This panel fills the middle band of the counterweighted sliding front door on a benchtop robot, between a lower panel and a clear pane, both 5 mm thick and held by elastic tape on the front of a 3 mm aluminium frame. Measured up from the lower panel's top edge, the pane begins at 156 mm, and a hole in the frame behind, 486 mm wide and central, runs from 20 to 134 mm. The frame is 572 mm wide and moves between walls 580 mm apart; the panel must look continuous with its neighbours, show no fixings, and stand hand pressure and wiping with 70% ethanol. The yearly need is 150.

The panel has to be light, because the door's counterweights must match it, and flush with the pane. ABS sheet 5 mm thick does both: 572 x 152 x 5 mm weighs about 0.46 kg. At 150 a year it is routed from sheet and painted, with no mould.

The height of 152 leaves an even 2 mm seam above and below. Behind it, the frame gives bonding bands of 18 mm at the bottom, 20 at the top and 43 at each side. Elastic tape suits the joint, since ABS grows about 0.8 mm more than aluminium over this width for 20 K. It must be as thick as the tape under the pane and the lower panel, or the faces are not flush. Both long front edges have a 3 mm bevel, which makes the seams look intended and hides small differences in level.

The part in build123d (millimetres):

```python
"""Grey panel, lying on its back: y runs up the door from the panel's lower edge, which is 2 mm above the lower panel's top edge, and the front face is at z = 0."""

from build123d import *

DOOR_W = 572
SKIN = 5
GREY_H = 152


def both(half, centre=0):
    return centre - half, centre + half


def rect(u0, u1, v0, v1, r=0, mode=Mode.ADD):
    with Locations(((u0 + u1) / 2, (v0 + v1) / 2)):
        RectangleRounded(abs(u1 - u0), abs(v1 - v0), r, mode=mode) if r else Rectangle(abs(u1 - u0), abs(v1 - v0), mode=mode)


def pad(x0, x1, y0, y1, z0, z1, r=0, mode=Mode.ADD, plane=Plane.XY, draft=0):
    """A rectangle with corner radius r, sketched on a plane and extruded from z0 to z1."""
    with BuildSketch(plane.offset(z0), mode=Mode.PRIVATE) as outline:
        rect(x0, x1, y0, y1, r)
    extrude(outline.sketch, z1 - z0, dir=plane.z_dir, taper=draft, mode=mode)


height = GREY_H

with BuildPart() as part:
    pad(*both(DOOR_W / 2), 0, height, -SKIN, 0)
    chamfer(part.edges().group_by(Axis.Z)[-1].filter_by(Axis.X), 3)

result = part.part
```
